This rod pulls on a robot's arm to balance its weight. Distances run from the centre of the eye's pin toward the piston.

- Eye: M24 thread inside, 34 mm deep, its neck ending at 80 mm.
- Head: guides and seals a 40 mm rod. With the cylinder shortest, its outer face stands 103 mm from the pin.
- Piston: starts at 440 mm and is 36 mm long. Its bore is 30 mm for the first 21 mm, then 25 mm. An M24 lock nut, 29 mm high, holds it.
- Cylinder's closed end: 516 mm from the pin at the shortest.
- Oil stands on the rod's side of the piston and mustn't pass through its bore.
- Pull: 46.5 kN at 250 bar. Never pushed.
- Stroke 242 mm, in wood dust.
- The eye must be tightened without marking the sealed surface.
- 1,500 a year.

The rod is only ever pulled, so buckling doesn't matter and the thinnest section decides. That is the 19 mm relief beside each M24 thread: 46,500 N / 284 mm² = 164 MPa. Tempered 42CrMo4 carries that with a wide margin.

The 40 mm shank is 360 mm long, from the eye's neck to the piston. It is ground and hard-chromed, because dust would soon score plain steel under the seal.

The piston sits on a 30 mm spigot, 20 mm long, against the shank's shoulder. An O-ring groove in the spigot stops oil from creeping through the bore. The thread behind it is long enough for the whole lock nut, and the rod's end still clears the closed end by 8 mm.

Two flats, 36 mm apart, take a spanner. They end 96 mm from the pin, so they never enter the head, even with the cylinder at its shortest.

The model, in CadQuery:

```python
"""Piston rod. z = 0 is the centre of the eye's pin, and the piston lies toward -z."""

import cadquery as cq

STOCK = 4  # a third of the height that a milling cut clears above its face
THICK_CORD = 2.5
SQUEEZED = 0.8
CORD_GROOVE = 3.3
EYE_L = 80
ROD_D = 40
PISTON_W = 36
ROD_L = 360  # from the eye's neck to the piston

SLIDE = 0.04  # f7, on the 30 mm spigot and the 40 mm shank
PISTON_Z = -EYE_L - ROD_L  # the rod's z runs from its eye's middle
PISTON_BORE, PISTON_SEAT, PISTON_RING_Z, ROD_END = 30, 20, PISTON_Z - 12, PISTON_Z - PISTON_W - 32  # the piston sits on a spigot with an O-ring, under a lock nut
PISTON_RING_D = PISTON_BORE - 2 * SQUEEZED * THICK_CORD

spigot_r = (PISTON_BORE - SLIDE) / 2
shank_r = (ROD_D - SLIDE) / 2

# half section as (radius, z), chamfers included
PISTON_ROD = [
    (0, ROD_END),
    # lock nut's thread and its undercut
    (12 - 2, ROD_END),
    (12, ROD_END + 2),
    (12, PISTON_Z - PISTON_SEAT - 6),
    (9.5, PISTON_Z - PISTON_SEAT - 6),
    (9.5, PISTON_Z - PISTON_SEAT),
    # spigot with the O-ring's groove
    (spigot_r - 1, PISTON_Z - PISTON_SEAT),
    (spigot_r, PISTON_Z - PISTON_SEAT + 1),
    (spigot_r, PISTON_RING_Z),
    (PISTON_RING_D / 2, PISTON_RING_Z),
    (PISTON_RING_D / 2, PISTON_RING_Z + CORD_GROOVE),
    (spigot_r, PISTON_RING_Z + CORD_GROOVE),
    (spigot_r, PISTON_Z),
    # shank
    (shank_r - 1.5, PISTON_Z),
    (shank_r, PISTON_Z + 1.5),
    (shank_r, -EYE_L - 1.5),
    (shank_r - 1.5, -EYE_L),
    # undercut and thread for the eye
    (9.5, -EYE_L),
    (9.5, 6 - EYE_L),
    (12, 6 - EYE_L),
    (12, 30 - EYE_L - 2),
    (12 - 2, 30 - EYE_L),
    (0, 30 - EYE_L),
]

rod = cq.Workplane("XZ").polyline(PISTON_ROD).close().revolve(360, (0, 0, 0), (0, 1, 0))

# for a 36 spanner
flat = cq.Workplane("XY", origin=(18, 0, -EYE_L - 3)).box(3 * STOCK, 70, 26, centered=(False, True, True))

result = rod.cut(flat).cut(flat.mirror("YZ"))
```
